Each port of a transceiver cage needs a sink that carries 1.5 W from the module's top into 35 °C air moving front to rear at 1.5 m/s, with the case below 70 °C; 400,000 a year. In mm from port middle (x), mouth (y) and board (z), the module's top is at z 9.05, reached through a window 8.1 wide, y 14.8 to 42.8, in a roof at z 9.45 to 9.7; straps end at y 9.95 and a flap covers the roof to z 9.95 behind y 43.8; folded tabs lie on the roof, also to z 9.95, beyond x ±5.9 from y 10.95 to 13.05. A clip presses down with about 5.5 N through fingers 1.8 wide at x ±3.0 and stops the sink with rails at z 11.8, beyond x ±6.05; light pipes 2.0 wide run lengthwise at x ±3.0, z 13.95 to 16.05. The next sink is 14.25 away, and nothing may pass z 20.5.

The sink has to touch the module, so it floats. Its pad, 7.8 mm wide, hangs to z 8.75 and is lifted 0.3 mm; a bevel at the front takes the module's edge. With no module, its seat lies on the roof, with the nose 0.1 mm behind the straps. The underside is higher at the rear and along the sides, to clear the flap and the tabs.

Aluminium 6063 is extruded with four fins, sawn, cross-cut into ten rows, milled underneath and anodised black. At 400,000 a year that beats cutting each from solid. Fins at x ±1.3 and ±4.7 leave lanes 2.25 mm wide for pipes and fingers.

The 40 pins, 6.75 mm tall, and the base give 40 x 4.3 x 6.75 + 13.9 x 38.25 = 1,690 mm². At an assumed 50 W/m²K that is 12 K/W, or 18 K at 1.5 W. The remaining 17 K is for the dry contact, to be tested. The base's top is at z 11.25 under the pins, 0.55 mm below the rails.

The model, in CadQuery:

```python
"""Heat sink."""

import cadquery as cq

T = 0.25
PORT_H = 8.95
FLOOR = 0.5  # upper face of the floor
CEILING = FLOOR + PORT_H
ROOF = CEILING + T
WINDOW_W, WINDOW_END = 8.1, 42.8  # for the pad of a heat sink
SINK_W, SINK_START, SINK_END, SINK_TOP = 13.9, 10.05, 48.3, 18.0
BASE_UNDER, BASE_TOP, FIN_ROOT = 10.05, 11.1, 11.25
FINS, FIN_W, ROWS, ROW_PITCH, ROW_L, SINK_MID = (-4.7, -1.3, 1.3, 4.7), 1.15, 10, 3.2, 1.0, 29.4
SEAT_W = 11.2  # lies on the roof while the port is empty; its nose stays behind the straps
MODULE_H, RIDE, PAD_PLAY = 8.55, 0.3, 0.15  # an SFP module, and how far it lifts the sink
PAD_Z = FLOOR + MODULE_H - RIDE
PAD_START, LEAD_L = 15.15, 1.2  # the pad's front bevel
TAIL_L, TAIL_H = 2.0, 0.3  # its rear bevel; the face above it stops the sink at the window's rear edge
PAD_W, PAD_END = WINDOW_W - 2 * PAD_PLAY, WINDOW_END - PAD_PLAY


def slab(width, y0, y1, z0, z1):
    """A block centred on x, between its faces in y and z."""
    return cq.Workplane("XY", origin=(0, y0, z0)).box(width, y1 - y0, z1 - z0, centered=(True, False, False))


base = slab(SINK_W, SINK_START, SINK_END, BASE_UNDER, BASE_TOP)
seat = slab(SEAT_W, SINK_START, PAD_END, ROOF, BASE_UNDER)

# bevelled pad
pad = (
    cq.Workplane("YZ")
    .polyline([
        (PAD_START, ROOF), (PAD_START, CEILING), (PAD_START + LEAD_L, PAD_Z),
        (PAD_END - TAIL_L, PAD_Z), (PAD_END, PAD_Z + TAIL_H), (PAD_END, ROOF),
    ])
    .close()
    .extrude(PAD_W / 2, both=True)
)

# rows of pins, each row on a low rib
ribs = (
    cq.Workplane("XY", origin=(0, SINK_MID, BASE_TOP))
    .rarray(1, ROW_PITCH, 1, ROWS)
    .rect(SINK_W, ROW_L)
    .extrude(FIN_ROOT - BASE_TOP)
)
pins = (
    cq.Workplane("XY", origin=(0, SINK_MID, FIN_ROOT))
    .pushPoints([(x, (row - (ROWS - 1) / 2) * ROW_PITCH) for row in range(ROWS) for x in FINS])
    .rect(FIN_W, ROW_L)
    .extrude(SINK_TOP - FIN_ROOT)
)

result = base.union(seat).union(pad).union(ribs).union(pins)
```
